Grass enters a rotary mower's housing at the front and leaves at the rear. A hanging curtain at each opening has to let grass through and hold back stones. The same part serves both places.

Heights are above the ground.
- It hangs on a flat steel face, 560 mm wide, which is flat from 142 to 178 mm.
- Four 4.8 mm screws at height 160 mm, 80 and 240 mm either side of the middle, go through a 25 mm high clamping strip.
- The lower edge must hang 30 to 40 mm above the ground.
- It must give way locally to tufts and stones and fall back by itself.
- Wet grass, sun, frost and constant flexing.
- Needed: 1,000 a year.

Something that is pushed aside all day and must fall back calls for rubber. It must be EPDM, which stands wet and sun and stays supple in frost; plain natural rubber or SBR cracks in sun and ozone where it keeps bending. I use 4 mm sheet, 560 mm wide and 140 mm high. That puts the top edge at 175 mm, still on the flat of the steel, and the foot at 35 mm.

In one piece, a single tuft would lift the whole curtain and open the way for stones. Six slots, 80 mm high, divide the lower part into seven tongues, 76 to 78 mm wide, so only the tongue that is struck moves. The slots are 4 mm wide with round upper ends, because a plain knife slit would go on tearing. They stop 32 mm below the clamping strip, so the upper band stays whole.

The 5.5 mm screw holes leave room for the rubber to shift as it is clamped. A steel-rule die cuts outline, slots and holes in one stroke.

The part in build123d (millimetres):

```python
"""Debris flap. x runs across the mower, y up from the screws' line, 160 mm above the ground; z = 0 lies against the steel."""

from build123d import *

CLEAR = {3: 3.2, 5: 5.5, 6: 6.6, 8: 9, 10: 11}  # clearance holes
RAIL_Z = 160
FLAP_W, FLAP_TOP, FLAP_FOOT, FLAP_T, FLAP_SCREWS = 560, 175, 35, 4, (-240, -80, 80, 240)

with BuildPart() as flap:
    with BuildSketch():
        with Locations((0, (FLAP_TOP + FLAP_FOOT) / 2 - RAIL_Z)):
            RectangleRounded(FLAP_W, FLAP_TOP - FLAP_FOOT, 6)
        with Locations((0, FLAP_FOOT - RAIL_Z)), GridLocations(FLAP_W / 7, 0, 6, 1):
            SlotOverall(160, 4, rotation=90, mode=Mode.SUBTRACT)
        with Locations(*[(x, 0) for x in FLAP_SCREWS]):
            Circle(CLEAR[5] / 2, mode=Mode.SUBTRACT)
    extrude(amount=FLAP_T)

result = flap.part
```
